This is the core of a prosthetic fingertip, with the joint's tongue at its root. Origin: joint axis; x to the tip, z to the back.
- Fork: 10.7 mm gap. A brass bush, 4.05 mm outside and 10 long, is pressed through the tongue.
- Steel saddle: 9 mm inside, over the neck at z 5, from x 1.5 to 7.8.
- Two return springs on cores 6.3 mm across and 2 wide.
- Travel: 0 to 90°, stopped at both ends.
- Elastic cap from x 8: cavity 11.5 mm at the mouth, 28 deep, 0.3 mm radial taper, 0.6 mm beads at 3.5 and 16 mm.
- Cord: 1 mm, palm side, up to 270 N, tied to a 7 x 5 x 4 mm slider. An M3 x 20 screw, head 5.7 mm, moves it 9 mm against a spring 11 mm long as set.
- 30 N backward at x 33.
- Wet use; 240 a year.

Joint, cord trimmer and cap seat all have to fit inside a fingertip. Printing PA12 makes the crossing pockets without tools. Only the bush's 4 mm seat is reamed.

The tongue is 8.9 mm wide, to enter the saddle. Two 2.2 mm pockets take the springs and leave webs of 1.65, 1.2 and 1.65 mm. The cord lies on the middle web, cut back to a 3 mm radius. A square corner stops the joint straight, and a sloped face stops it folded.

The core fills the cap's cavity and has grooves for its beads. An 18 mm recess, open to the back, takes slider and spring: 4 + 11 mm as set, with 3 mm to let out. A 2.5 mm wall beyond it seats the screw's head. At 270 N the head presses with 270 / 16.4 = 16 MPa. The cap hides it all and rolls off for trimming.

The model, in CadQuery:

```python
"""End segment."""

import math
import cadquery as cq

CAP_USUAL = (15.5, 30)
CHANNEL_D = 2
KNUCKLE_FILLET = 1.2
WINDOW = 3.5
NECK_W = 8.9
WEB_T = 1.2
WEB_R = 4.2
TIP_POCKET_W = 2.2
NECK_L, NECK_TOP, NECK_LOW = 8, 5, -6.8
JOINT_PLAY, LEAD_IN = 0.4, 0.3
BUSH_HOLE = 4
TRIM_SLIDER = (7, 5, 4)
TRIM_SLIDER_Z = 0.3
TRIM_SCREW_Z = 1.5
TRIM_CORD_Z = -1.7
TRIM_ROOM = (11, 29)
TRIM_SEAT = 31.5
TRIM_THREAD = 3
TIP_WEB, TIP_LEAD = 3, (2.9, 0, -3)  # the cord passes 4.5 mm from the second joint, under half its arm at the knuckle: a pinch does not buckle
COIL_R = 3.75
WIRE_D = 0.5
TIP_COIL_Y = (WEB_T + TIP_POCKET_W) / 2
LEG_L = 6
LEG_DIVE = 15
SADDLE_T = 0.5
SADDLE_R = 0.5
SADDLE_BACK = 1.5
CAP_TAPER = 0.3
CAP_WALL, BEADS, BEAD_R, BEAD_H = 2, (3.5, 16), 1.2, 0.6
BUTTON = {2.5: (4.7, 1.4, 1.5), 3: (5.7, 1.65, 2), 4: (7.6, 2.2, 2.5)}
CLEAR = {2.5: 2.9, 3: 3.4}


def polar(r, degrees):
    return r * math.cos(math.radians(degrees)), r * math.sin(math.radians(degrees))


def channel(d, a, b):
    """A round passage through these points."""
    along = cq.Vector(*b) - cq.Vector(*a)
    return cq.Workplane(cq.Plane(origin=a, normal=along)).circle(d / 2).extrude(along.Length)


def ring_sector(r, thick, start, end):
    middle = (start + end) / 2
    return (
        cq.Workplane("XZ")
        .moveTo(*polar(r, start))
        .threePointArc(polar(r, middle), polar(r, end))
        .lineTo(*polar(r + thick, end))
        .threePointArc(polar(r + thick, middle), polar(r + thick, start))
        .close()
        .extrude(WEB_T / 2 + 0.1, both=True)
    )


def pin_hole(d, width):
    """A hole along Y with a lead-in at both faces."""
    r, half = d / 2, width / 2
    return (
        cq.Workplane("XY")
        .polyline([
            (0, -half - LEAD_IN),
            (r + 2 * LEAD_IN, -half - LEAD_IN),
            (r, LEAD_IN - half),
            (r, half - LEAD_IN),
            (r + 2 * LEAD_IN, half + LEAD_IN),
            (0, half + LEAD_IN),
        ])
        .close()
        .revolve(360, (0, 0, 0), (0, 1, 0))
    )


def tongue():
    """A second joint's root at -X and its round nose. The root's sloped face is the stop when folded; the nose's square corner is the stop when straight."""
    top, low = NECK_TOP, NECK_LOW
    return (
        cq.Workplane("XZ")
        .moveTo(-NECK_L, low)
        .lineTo(low, low)
        .lineTo(-WEB_R, -WEB_R)
        .lineTo(0, -WEB_R)
        .threePointArc(polar(WEB_R, -45), (WINDOW, math.sqrt(WEB_R**2 - WINDOW**2)))
        .lineTo(WINDOW, top + SADDLE_T)
        .lineTo(0, top + SADDLE_T)
        .lineTo(-1, top)
        .lineTo(-NECK_L, top)
        .close()
        .extrude(NECK_W / 2, both=True)
        .edges(cq.selectors.NearestToPointSelector((-WEB_R, 0, -WEB_R)))
        .fillet(KNUCKLE_FILLET)  # the ring runs into its root without a neck
        .cut(pin_hole(BUSH_HOLE, NECK_W))
    )


def spring_pocket(width, back):
    """Room for one spring and its leg. Two of them leave three webs, of which the outer ones carry side loads."""
    room = (
        cq.Workplane("XZ")
        .center((NECK_L - back) / 2, 0)
        .rect(NECK_L + back, 2 * NECK_L)
        .extrude(width / 2, both=True)
    )
    coil = cq.Workplane("XZ").circle(WEB_R + 0.1).extrude(width / 2, both=True)
    # The slot under whose roof a return spring's leg bears
    leg_seat = (
        cq.Workplane("XZ")
        .transformed(rotate=(0, 0, LEG_DIVE))
        .center(-(LEG_L + 0.5) / 2, COIL_R - WIRE_D / 2)
        .rect(LEG_L + 0.5, 2 * WIRE_D)
        .extrude(width / 2, both=True)
    )
    return room.union(coil).union(leg_seat)


def cap_core(d, length):
    """What fills a cap, with the grooves for its beads, along X: a slight cone with a round end."""
    r, end = d / 2 - CAP_WALL, length - CAP_WALL
    tip = r - CAP_TAPER
    x, y = polar(tip, 45)
    core = (
        cq.Workplane("XY")
        .lineTo(0, r)
        .lineTo(end - tip, tip)
        .threePointArc((end - tip + x, y), (end, 0))
        .close()
        .revolve(360, (0, 0, 0), (1, 0, 0))
    )
    for at in BEADS:
        groove = (
            cq.Workplane("XY")
            .moveTo(at, r - CAP_TAPER * at / length + BEAD_R - BEAD_H)
            .circle(BEAD_R)
            .revolve(360, (0, 0, 0), (1, 0, 0))
        )
        core = core.cut(groove)
    return core


def trim_room():
    """The cord's hole and the room for a loop's tensioner. The slider drops in from the back, and its screw is reached at the tip once the cap is off"""
    (start, end), (high, wide, _), head = TRIM_ROOM, TRIM_SLIDER, BUTTON[TRIM_THREAD][0] + JOINT_PLAY
    slider = (
        cq.Workplane("XY", origin=(start, 0, TRIM_SLIDER_Z - (high + JOINT_PLAY) / 2))
        .box(end - start, wide + JOINT_PLAY, 2 * high, centered=(False, True, False))
    )
    seat = cq.Workplane("YZ", origin=(TRIM_SEAT, 0, TRIM_SCREW_Z))
    screw = seat.circle(CLEAR[TRIM_THREAD] / 2).extrude(end - TRIM_SEAT)
    recess = (  # the head's recess is open to the back
        cq.Workplane("YZ", origin=(TRIM_SEAT, 0, TRIM_SCREW_Z))
        .moveTo(head / 2, high)
        .lineTo(head / 2, 0)
        .threePointArc((0, -head / 2), (-head / 2, 0))
        .lineTo(-head / 2, high)
        .close()
        .extrude(10)
    )
    return (
        channel(CHANNEL_D, TIP_LEAD, (start + 1, 0, TRIM_CORD_Z))
        .union(slider)
        .union(screw)
        .union(recess)
    )


segment = tongue().rotate((0, 0, 0), (0, 0, 1), 180)

# room for the saddle's bends
bends = (
    cq.Workplane("YZ", origin=(SADDLE_BACK - 0.3, 0, NECK_TOP))
    .pushPoints([(-NECK_W / 2, 0), (NECK_W / 2, 0)])
    .polygon(4, (SADDLE_R + 0.1) * math.sqrt(2))
    .extrude(NECK_L)
)
segment = segment.cut(bends).union(cap_core(*CAP_USUAL).translate((NECK_L, 0, 0)))

pocket = spring_pocket(TIP_POCKET_W, WINDOW).rotate((0, 0, 0), (0, 0, 1), 180)
for y in (-TIP_COIL_Y, TIP_COIL_Y):
    segment = segment.cut(pocket.translate((0, y, 0)))

# the cord lies on the middle web, between the springs
corner_x, corner_z = polar(TIP_WEB, 330)
bed = (
    ring_sector(TIP_WEB, WEB_R + 0.5 - TIP_WEB, 200, 330)
    .edges(cq.selectors.NearestToPointSelector((corner_x, 0, corner_z)))
    .fillet(KNUCKLE_FILLET)
    .union(ring_sector(WEB_R, NECK_L - WEB_R, 270, 315))
)
segment = segment.cut(bed).cut(trim_room())

result = segment
```
